I need the bottom plate of the riser that a 580 kg robot arm stands on. It lies on a concrete floor and is held by eight M20 anchors, placed where you like within a 750 mm square. Four upright walls, 12 mm thick, are welded on top of it. They form a closed square of 456 mm outside, centred on the robot's axis.

In the worst swing the arm tips the riser with about 9 kN·m, in any direction. Drips run down the middle of the robot and mustn't stand on the plate. The hall is dusty and reaches 45 °C. We need 1,500 a year.

The plate has to spread a tipping moment to anchors that a wrench can reach outside the walls. It is S235, which welds readily, laser-cut with all its holes and painted with the finished riser.

The anchors lie at 280 and 180 mm from the centre lines, one near each end of every side. That leaves 52 mm from wall to hole centre for washer and socket, and 40 mm to the edge of a 640 mm square. If the arm tips straight away from an anchor, 0.333 m from the axis, that one pulls 9,000 × 0.333 / 0.443 = 6.8 kN, where 0.443 m² is the sum of the eight squared distances from the line that it tips about. Over the 52 mm this bends a strip about 104 mm wide: 6,800 × 52 / (104 × 15² / 6) = 91 MPa at 15 mm thickness. At 8 mm it would be 319, above yield.

The holes are Ø22. A Ø300 opening in the middle lets drips through to the floor and saves 8 kg.

CAD program (CadQuery, mm):

```python
"""Floor plate."""

import cadquery as cq


def corners(u, v, at=(0, 0)):
    return [(at[0] + i * u, at[1] + j * v) for i in (-1, 1) for j in (-1, 1)]


FLOOR_PLATE = 640
FLOOR_T = 15
RISER_OPENING = 300
ANCHOR_HOLES = corners(280, 180) + corners(180, 280)

result = (
    cq.Workplane("XY")
    .rect(FLOOR_PLATE, FLOOR_PLATE)
    .extrude(FLOOR_T)
    .edges("|Z")
    .fillet(10)
    .faces(">Z")
    .workplane(origin=(0, 0, FLOOR_T))
    .pushPoints(ANCHOR_HOLES)
    .hole(22)
    .faces(">Z")
    .workplane(origin=(0, 0, FLOOR_T))
    .hole(RISER_OPENING)
)
```
